- Needed: 200,000 canopies a year for a 15 g indoor quadcopter that falls 1 m. Datum: rim centre, z up, x forward, y left.
- The rim rests on a circuit board. Four 1.2 mm screws rise 2.4 mm above it on a 21 mm square.
- It locates and holds four 6 mm motors on a 31.8 mm square, tops at z = 4.7, against 0.05 N of lift. Hubs of 2.6 mm turn above them; blades sweep from z = 7.5.
- Loops of the lower shell, 4.7 mm wide inside, hook at z = 1.1, 5.4 mm from each motor axis.
- A camera board is pressed up to z = 4.4; it has 1.5 mm holes at (7.5, -6.9) and (-7.6, 6.5), and a lamp at (-4.8, 6.8).
- A card 11 x 0.7 mm enters from the left at z = 2.4 to 3.1, drawn by fingernail.
- Right: charging socket 4.25 x 3.4, ears 7.65 x 2.
- Front: camera holder 5.2 wide, 0.5 above the rim.
- Moulds fill 0.8 mm walls.

The card is the only thing that enters through a closed side wall. One slide forms its funnel, and all else draws straight from an ABS moulding with 1 mm walls. Socket, camera and fingernail get notches open at the rim.

- Each pod ends in a lip at z = 4.7 with a 4.4 mm hole: the hub turns freely, while the lip overlaps the can by 0.8 mm and takes the lift. Three ribs on a 5.88 mm circle are crushed by the can, which centres it without a tight bore.
- Four posts stop the camera board at z = 4.4. Two carry 1.3 mm pegs with pointed ends, which find the holes blind.
- Two grooved ribs carry the card on from the funnel.
- Lugs 0.9 mm thick leave the loops 0.2 mm of play.
- Bosses of 2.7 mm have 0.95 mm pilots, 2.9 mm deep, so the screws do not bottom.
- The roof peaks at z = 7.2, in the middle where no blade passes, and falls away toward the discs.

The part in FreeCAD (millimetres):

```python
"""Upper shell, rim on z = 0. CAP_LIP and LENS alone count from the circuit board's underside, 0.8 below the rim; LENS has z down."""

import math
import FreeCAD as App
import Part
from FreeCAD import Vector

MOTOR_AT = 45 / 2
SCREW_AT = 21 / math.sqrt(2)  # screws on a 21 mm square
ARMS = {"front left": 45, "front right": -45, "rear right": -135, "rear left": 135}
CLOCKWISE = ("front left", "rear right")
BOARD = 0.8  # thickness of both boards
WALL = 1  # ABS fills little less here
DRAFT = 1
PLAY = 0.2  # a side, between moulded and routed faces
BODY_R = 14.3
WAIST = 10.7  # from the middle to the hollow of a flank
FLANK_R = 13
EGG_AT, EGG_LONG, EGG_WIDE = 16.8, 6.2, 3.75  # centre and half axes of an arm
EGG_SUNK = 0.2
POD_R = 4.75
TIP_R = 5.7
SHUT_OFF = 2.2  # draft where steel meets steel
LUG = 0.9
LUG_WIDE = 3
BARREL_LONG = 2.2
BARREL_X = 13.9
LENS_DOWN, LENS_TILT = 1.5, 3
LENS = App.Placement(Vector(BARREL_X, 0, LENS_DOWN), App.Rotation(Vector(0, 1, 0), -LENS_TILT))
POD_BLEND = 0.5
CANOPY_DOME = (8, 6.5, 3.2, 3)
CANOPY_FLANK = (4, 5.6, 3, 24)
CANOPY_EGG = 4.1
CAP_R, CAP_HOLE, CAP_EDGE = 4.05, 4.4, 0.9
CAP_LIP = 5.5  # each motor is pushed in until it meets this lip
GRIP_D, GRIP_LAND, GRIP_WIDE, GRIP_LONG, GRIP_LEAD = 5.88, 0.15, 1, 1.6, 1.2  # three ribs in each pod are crushed by the can; it slides at 20 to 30 N
BOSS, PILOT, PILOT_DEEP = 2.7, 0.95, 2.9
POST_D, PEG_D, PEG_TIP_D, PEG_LEAD = 2.2, 1.3, 0.5, 0.8
STOPS = [(7.5, 6.6), (-7.8, -6.6), (7.5, -6.9), (-7.6, 6.5)]  # the camera board lies against these
PEGS = STOPS[2:]
LAMP_AT, LAMP_HOLE = (-4.8, 6.8), 1.2  # recording lamp
PORT_PLAY = 0.35  # round the charging socket
NAIL_NOTCH = 7  # under the card's ridge
GUIDE_AT, GUIDE_WIDE, GUIDE_FROM, GUIDE_LEDGE, GUIDE_FLARE = 5.85, 1.7, 8.9, 0.9, 7  # two grooved ribs lead the card to its socket
BROW_X, BROW_WIDE, BROW_HIGH = 11.5, 7.2, 1.8  # carries the camera's saddle
DOT_D, DOT_HIGH, DOT_AT = 1, 0.2, 16.5  # the clockwise propellers and their arms bear a dot
MOTOR_LONG = 12
LENS_LONG = 3.5
COLLAR_D = 4.8
HOLDER = 5.2
HOLDER_LONG = 1.5
JACK_X = 4.25
JACK_Z = 3.4
EARS_X = 7.65
EARS_Z = 2
CARD_X = 11
CARD_Z = 0.7
CARD_UNDER = 0.5  # from the camera board to the card's contact face
CAMERA_BOARD_Z = 4.4


def tan(degrees):
    return math.tan(math.radians(degrees))


def polar(shape, radius, count, start_angle=0):
    """Copies of a shape, moved out along x and turned about z."""
    moved = shape.translated(Vector(radius, 0, 0))
    return [moved.rotated(Vector(0, 0, 0), Vector(0, 0, 1), start_angle + i * 360 / count) for i in range(count)]


def arms(shape, radius):
    return polar(shape, radius, 4, start_angle=45)


def arc(centre, start, end):
    """Shorter arc from start to end."""
    radius = (start - centre).Length
    middle = centre + (start + end - centre * 2).normalize() * radius
    return Part.Arc(start, middle, end).toShape()


def revolved(edges):
    return Part.Face(Part.Wire(edges)).revolve(Vector(0, 0, 0), Vector(0, 0, 1), 360)


def tapered_block(x, y, z, long, wide, high, taper):
    """Block with drafted sides; x, y, z is the low corner of its foot."""
    wires = []
    for level, inset in ((z, 0), (z + high, high * tan(taper))):
        x1, x2 = x + inset, x + long - inset
        y1, y2 = y + inset, y + wide - inset
        wires.append(Part.makePolygon([Vector(x1, y1, level), Vector(x2, y1, level), Vector(x2, y2, level),
                                       Vector(x1, y2, level), Vector(x1, y1, level)]))
    return Part.makeLoft(wires, True, True)


def shoulder(rim, wall, inset, run):
    """Foot, corner and end of a wall that leans in from the rim and turns over at its shoulder."""
    lean, height, _, slope = wall
    foot = rim - inset / math.cos(math.radians(lean))
    corner = rim - height * tan(lean)
    top = (height - inset / math.cos(math.radians(slope)) + (corner - foot) * tan(slope)) / (1 - tan(lean) * tan(slope))
    r = foot - top * tan(lean)
    run = min(run, r)
    return Vector(foot + 2 * tan(lean), 0, -2), Vector(r, 0, top), Vector(r - run, 0, top + run * tan(slope))


def hull(dome, flank, egg, inset):
    """Round body with four hollow flanks and four egg-shaped arms; it runs on under the rim."""
    size = App.Matrix()
    size.scale(EGG_LONG - inset, EGG_WIDE - inset, egg - inset)
    arm = Part.makeSphere(1).rotated(Vector(0, 0, 0), Vector(0, 1, 0), 90).transformGeometry(size)

    foot, corner, end = (Vector(WAIST + FLANK_R - p.x, 0, p.z) for p in shoulder(WAIST, flank, inset, 6))
    radius = flank[2] - inset
    down, out = (foot - corner).normalize(), (end - corner).normalize()
    half = down.getAngle(out) / 2
    start = corner + down * (radius / math.tan(half))
    stop = corner + out * (radius / math.tan(half))
    centre = corner + (down + out).normalize() * (radius / math.sin(half))
    outline = Part.makePolygon([stop, end, Vector(0, 0, end.z), Vector(0, 0, foot.z), foot, start])
    scoop = revolved(outline.Edges + [arc(centre, start, stop)])

    foot, corner, end = shoulder(BODY_R, dome, inset, BODY_R)
    radius = dome[2] - inset
    rise = end.z - corner.z
    dome_r = (corner.x ** 2 + rise ** 2) / (2 * rise)
    dome_centre = Vector(0, 0, end.z - dome_r)
    up = (corner - foot).normalize()
    inward = Vector(-up.z, 0, up.x)
    # the shoulder's arc touches the wall and the dome
    q = foot + inward * radius - dome_centre
    along = -q.dot(up) + math.sqrt(q.dot(up) ** 2 - q.dot(q) + (dome_r - radius) ** 2)
    start = foot + up * along
    centre = start + inward * radius
    stop = dome_centre + (centre - dome_centre).normalize() * dome_r
    outline = Part.makePolygon([end, Vector(0, 0, foot.z), foot, start])
    body = revolved(outline.Edges + [arc(centre, start, stop), arc(dome_centre, stop, end)])

    body = body.cut(polar(scoop, WAIST + FLANK_R, 4))
    return body.fuse(arms(arm.translated(Vector(0, 0, -EGG_SUNK)), EGG_AT)).removeSplitter()


def motor_cap(inset):
    """Pod of the upper shell: its lip takes the motor's lift."""
    high = CAP_LIP + WALL - BOARD - inset
    cap = Part.makeCone(POD_R - inset, CAP_R - inset, high)
    if not inset:
        cap = cap.makeFillet(CAP_EDGE, [e for e in cap.Edges if e.CenterOfMass.z > high - 0.01])
    return cap


def motor_room():
    """Inside of a pod, with the three ribs that square and hold the motor."""
    lip, face = CAP_LIP - BOARD, GRIP_D / 2
    points = [(face, lip), (face, lip - GRIP_LONG), (face + 0.4, lip - GRIP_LONG - GRIP_LEAD),
              (POD_R - WALL, lip - GRIP_LONG - GRIP_LEAD), (POD_R - WALL, lip), (face, lip)]
    outline = Part.makePolygon([Vector(x, -GRIP_WIDE / 2, z) for x, z in points])
    rib = Part.Face(outline).extrude(Vector(0, GRIP_WIDE, 0))
    edges = [e for e in rib.Edges if abs(e.CenterOfMass.x - face) < 0.01 and abs(e.CenterOfMass.y) > 0.1]
    rib = rib.makeChamfer((GRIP_WIDE - GRIP_LAND) / 2, edges)
    return motor_cap(WALL).cut(polar(rib, 0, 3))


def canopy_notches():
    """Openings in the rim for the camera, the charging socket and its ears, and the fingernail that draws the card."""
    back = 0.1 - LENS_LONG
    wide = HOLDER + 2 * PLAY
    seat = Part.makeCylinder(COLLAR_D / 2 + 0.05, LENS_LONG - BARREL_LONG + 0.3, Vector(back, 0, 0), Vector(1, 0, 0))
    seat = seat.fuse(Part.makeBox(HOLDER_LONG + 0.5, wide, wide, Vector(back - HOLDER_LONG - 0.5, -wide / 2, -wide / 2)))
    flip = App.Placement(Vector(0, 0, -BOARD), App.Rotation(Vector(1, 0, 0), 180))
    seat = seat.transformed((flip * LENS).toMatrix())
    notches = []
    for y, wide, high in ((-WAIST, JACK_X + 2 * PORT_PLAY, JACK_Z + PORT_PLAY), (-WAIST, EARS_X + 3 * PORT_PLAY, EARS_Z + PORT_PLAY),
                          (WAIST, NAIL_NOTCH, CAMERA_BOARD_Z - CARD_UNDER - CARD_Z - BOARD)):
        top = wide / 2
        bottom = top + (high + 1) * tan(3)
        outline = Part.makePolygon([Vector(-bottom, y - 2, -1), Vector(bottom, y - 2, -1), Vector(top, y - 2, high),
                                    Vector(-top, y - 2, high), Vector(-bottom, y - 2, -1)])
        notches.append(Part.Face(outline).extrude(Vector(0, 4, 0)))
    return seat.fuse(notches).removeSplitter()


def card_slot():
    """Funnel through the flank and the guide ribs; it narrows to the mouth of the socket."""
    middle = CAMERA_BOARD_Z - CARD_UNDER - CARD_Z / 2 - BOARD
    x, z = CARD_X / 2 + PLAY - 0.2, CARD_Z / 2 + PLAY - 0.2
    sides = [Vector(1, 0, 0), Vector(0, 0, 1), Vector(-1, 0, 0), Vector(0, 0, -1)]
    wires = []
    for y, radius in ((GUIDE_FROM - 0.2, 0.2), (GUIDE_FROM - 0.2 + 4.5, 0.2 + 4.5 * tan(GUIDE_FLARE))):
        centres = [Vector(x, y, middle + z), Vector(-x, y, middle + z), Vector(-x, y, middle - z), Vector(x, y, middle - z)]
        edges = []
        for i in range(4):
            j = (i + 1) % 4
            end = centres[i] + sides[j] * radius
            edges.append(arc(centres[i], centres[i] + sides[i] * radius, end))
            edges.append(Part.LineSegment(end, centres[j] + sides[j] * radius).toShape())
        wires.append(Part.Wire(edges))
    return Part.makeLoft(wires, True, True)


def brow():
    part = tapered_block(BROW_X - 1.6, -BROW_WIDE / 2, 0, 1.6, BROW_WIDE, BROW_HIGH, SHUT_OFF)
    edges = [e for e in part.Edges if e.CenterOfMass.z > BROW_HIGH - 0.01 and abs(e.CenterOfMass.y) > 1]
    return part.makeFillet(1.2, edges)


def make_upper_shell():
    stop, ledge = CAMERA_BOARD_Z, CAMERA_BOARD_Z - CARD_UNDER - CARD_Z - PLAY - GUIDE_LEDGE - BOARD
    room = hull(CANOPY_DOME, CANOPY_FLANK, CANOPY_EGG, WALL)
    room = room.fuse(arms(motor_room(), MOTOR_AT)).removeSplitter()
    # screw bosses with their ribs; the seam of each cone lies within a rib
    boss = Part.makeCone(BOSS / 2, BOSS / 2 + 0.1, CANOPY_DOME[1]).rotated(Vector(0, 0, 0), Vector(0, 0, 1), 90)
    rib = Part.makeBox(WALL, 2 * EGG_WIDE, CANOPY_EGG + 1, Vector(-WALL / 2, -EGG_WIDE, 0))
    room = room.cut(arms(boss, SCREW_AT)).cut(arms(rib, SCREW_AT))
    room = room.cut([Part.makeCylinder(POST_D / 2, 2.5, Vector(x, y, stop)) for x, y in STOPS])
    room = room.cut([tapered_block(x - GUIDE_WIDE / 2, GUIDE_FROM, ledge, GUIDE_WIDE, 4, CANOPY_DOME[1] - ledge, -DRAFT)
                     for x in (-GUIDE_AT, GUIDE_AT)])
    room = room.removeSplitter()

    shell = hull(CANOPY_DOME, CANOPY_FLANK, CANOPY_EGG, 0)
    shell = shell.common(Part.makeBox(80, 80, 20, Vector(-40, -40, 0)))
    shell = shell.fuse(arms(motor_cap(0), MOTOR_AT)).removeSplitter()
    # where the arms run into the pods
    seams = [e for e in shell.Edges
             if 0.05 < e.CenterOfMass.z < CANOPY_EGG
             and EGG_AT < math.hypot(e.CenterOfMass.x, e.CenterOfMass.y) < MOTOR_AT]
    shell = shell.makeFillet(POD_BLEND, seams)
    shell = shell.fuse(brow()).removeSplitter()
    # the loops of the lower shell catch on these
    shell = shell.fuse(arms(tongue(LUG_WIDE), MOTOR_AT)).removeSplitter()
    raised = dot().translated(Vector(0, 0, CANOPY_EGG - EGG_SUNK + DOT_HIGH))
    shell = shell.fuse(polar(raised, DOT_AT, 2, start_angle=ARMS[CLOCKWISE[0]])).removeSplitter()
    shell = shell.cut([room, canopy_notches(), card_slot()]).removeSplitter()
    holes = arms(Part.makeCylinder(CAP_HOLE / 2, 2 * MOTOR_LONG, Vector(0, 0, -MOTOR_LONG)), MOTOR_AT)
    holes.append(Part.makeCylinder(LAMP_HOLE / 2, 4, Vector(*LAMP_AT, stop)))
    holes += arms(Part.makeCylinder(PILOT / 2, PILOT_DEEP), SCREW_AT)
    shell = shell.cut(holes)
    pegs = []
    for x, y in PEGS:
        pegs.append(Part.makeCone(PEG_TIP_D / 2, PEG_D / 2, PEG_LEAD, Vector(x, y, stop - BOARD - PEG_LEAD)))
        pegs.append(Part.makeCylinder(PEG_D / 2, BOARD, Vector(x, y, stop - BOARD)))
    return shell.fuse(pegs).removeSplitter()


def dot():
    """Raised dot; origin in its top."""
    return Part.makeCone(DOT_D / 2 + 1.5 * DOT_HIGH, DOT_D / 2 - DOT_HIGH, 2.5 * DOT_HIGH, Vector(0, 0, -2.5 * DOT_HIGH))


def tongue(wide):
    radius = 0.3
    y = wide / 2 - radius
    x = math.sqrt((TIP_R - radius) ** 2 - y ** 2)
    right, left = Vector(x, -y, 0), Vector(x, y, 0)
    right_tip, left_tip = right * (TIP_R / (TIP_R - radius)), left * (TIP_R / (TIP_R - radius))
    right_side, left_side = Vector(x, -wide / 2, 0), Vector(x, wide / 2, 0)
    outline = Part.makePolygon([left_side, Vector(0, wide / 2, 0), Vector(0, -wide / 2, 0), right_side])
    plan = Part.Wire(outline.Edges + [arc(right, right_side, right_tip), arc(Vector(0, 0, 0), right_tip, left_tip),
                                      arc(left, left_tip, left_side)])
    return Part.Face(plan).extrude(Vector(0, 0, LUG))


result = make_upper_shell()
Part.show(result)
```
